- Holds the left side of a 3D printer's display to the front frame member.
- Datum: middle of that member's underside; x right, y back, z up.
- Member: 30 x 30 mm along x, from y = -15 to 15 and z = 0 to 30, slots for M5 slot nuts above and below.
- Display board: faces forward and up at 45 degrees. Its back passes through y = -46.3, z = 11.3. Two 2.9 mm screws go in from behind, square to it, at x = -69: one at y = -59.7, z = -2.2, the other at y = -29.3, z = 28.2.
- Behind the board: solder pins up to 3 mm long, and an M2.5 nut at x = -59.5, y = -62.2, z = -4.7.
- The table is at z = -20; the sliding bed's plate passes at z = 45.
- A holder for the bed's rod stands on top of the member, from x = -106 to -64.
- A hand pushes the display with 20 N.
- 100 a year.

A flat web, 10 mm thick, does most of the work. It stands at x = -58, inward of the screws, and its front edge follows the board's 45 degree slope. Between the fixing points that edge steps back by 3.2 mm to clear the solder pins, and a shallow round pocket makes room for the nut.

Two lugs, 5 mm thick, reach outward from the web to the screws at x = -69.

At the back, two 5 mm jaws grip the member from above and below, each with an M5 screw. A push on the display then can't roll the support round the member. In front of the member the web is 34 mm high. With 20 N on the lower lug, the stress there is about 850 / (10 x 34² / 6) = 0.4 MPa. The lug's root, 6 mm from the screw, bears more: 20 x 6 / (7 x 5² / 6) = 4 MPa, across the layers, where printed ABS holds 10 MPa or more. So a light infill is enough inside walls of 1.2 mm, which take nearly all of the lug's bending.

Printed in ABS on its inner face, it has layers in the plane of the bending, and the lugs rise upward.

The model, in OpenSCAD:

```openscad
// Display support left.

$fn = 96;
eps = 0.01;

PROFILE = 30;
HALF = PROFILE / 2;
M5_CLEAR = 5.5;
FOOT_H = 14;
PAD_T = 6;
SIDE_L = 300;
BED_Y = -18;
BASE_LOW = FOOT_H + PAD_T;
FRONT_Y = BED_Y - SIDE_L / 2 - HALF;
GRIP = 5;
PANEL_WALL = 2;
PANEL_LEAN = 45;
PANEL = [0, -240, 42];
WINDOW_AT = [-13, 5];
LCD_PITCH = [93, 55];
LCD_FRONT = 7.5;
PCB_T = 1.6;
HEADER_H = 2.5;
LCD_Z = -PANEL_WALL - LCD_FRONT;
PANEL_BOARD_Z = LCD_Z - 2 * PCB_T - HEADER_H;
LCD_SCREWS = [for (a = [-1, 1]) [WINDOW_AT[0] + a * LCD_PITCH[0] / 2, WINDOW_AT[1] - LCD_PITCH[1] / 2]];
// the board's screws, from the middle of the display's face; the web's middle and thickness
PANEL_SCREW_X = 69;
PANEL_SCREW_Y = [-19, 24];
SUPPORT_X = 58;
SUPPORT_T = 10;
LUG_HALF = 3.5;

low = PANEL_SCREW_Y[0] - LUG_HALF;
high = PANEL_SCREW_Y[1] + LUG_HALF;

// A point of the leaning board, as [y, z] from the front member's underside.
function yz(y, z = 0) = [
    PANEL[1] + y * cos(PANEL_LEAN) - (PANEL_BOARD_Z + z) * sin(PANEL_LEAN) - FRONT_Y,
    PANEL[2] + y * sin(PANEL_LEAN) + (PANEL_BOARD_Z + z) * cos(PANEL_LEAN) - BASE_LOW
];

function about(half, middle = 0) = [middle - half, middle + half];

// A YZ outline, extruded along x between two values.
module prism(span) {
    translate([span[0], 0, 0])
        rotate([90, 0, 90])
            linear_extrude(span[1] - span[0])
                children();
}

// A hole from the board's back inward, square to the board.
module board_hole(d, x, y, depth, over = 0) {
    p = yz(y);
    translate([x, p[0], p[1]])
        rotate([PANEL_LEAN, 0, 0])
            translate([0, 0, -depth - over])
                cylinder(d = d, h = depth + over + eps);
}

// Blunts its points.
module blunted() {
    from = [yz(low)[0] + 1, -GRIP - 2.5];
    to = [HALF, yz(high)[1] - 1];
    intersection() {
        children();
        translate(from) square(to - from);
    }
}

module web() {
    polygon([
        [10, -GRIP], [10, 0], [-HALF, 0], [-HALF, PROFILE - 1],
        [yz(high)[0] + 2, PROFILE - 1],
        // it clears the pins behind the board
        yz(high), yz(high - 2 * LUG_HALF), yz(high - 2 * LUG_HALF, -3.2),
        yz(low + 2 * LUG_HALF, -3.2), yz(low + 2 * LUG_HALF), yz(low),
        yz(low, -GRIP), [-45, -GRIP]
    ]);
}

module upper_jaw() {
    polygon([
        [10, PROFILE], [10, PROFILE + GRIP], [-HALF - 3, PROFILE + GRIP],
        [-HALF - 9, PROFILE - 1], [-HALF, PROFILE - 1], [-HALF, PROFILE]
    ]);
}

module lug(y) {
    polygon([
        yz(y - LUG_HALF), yz(y + LUG_HALF),
        yz(y + LUG_HALF, -GRIP), yz(y - LUG_HALF, -GRIP)
    ]);
}

// From the middle of the front member's underside; its jaws are screwed to that member from below and from above.
module display_support_right() {
    difference() {
        union() {
            prism(about(SUPPORT_T / 2, SUPPORT_X)) {
                blunted() web();
                upper_jaw();
            }
            for (y = PANEL_SCREW_Y)
                prism([SUPPORT_X, PANEL_SCREW_X + LUG_HALF])
                    blunted() lug(y);
        }
        for (y = PANEL_SCREW_Y)
            board_hole(3.2, PANEL_SCREW_X, y, GRIP, eps);
        // room for the display's nut
        board_hole(6.6, -LCD_SCREWS[0][0], LCD_SCREWS[0][1], 2.8);
        translate([SUPPORT_X, 0, -GRIP - eps])
            cylinder(d = M5_CLEAR, h = PROFILE + 2 * GRIP + 2 * eps);
    }
}

mirror([1, 0, 0]) display_support_right();
```
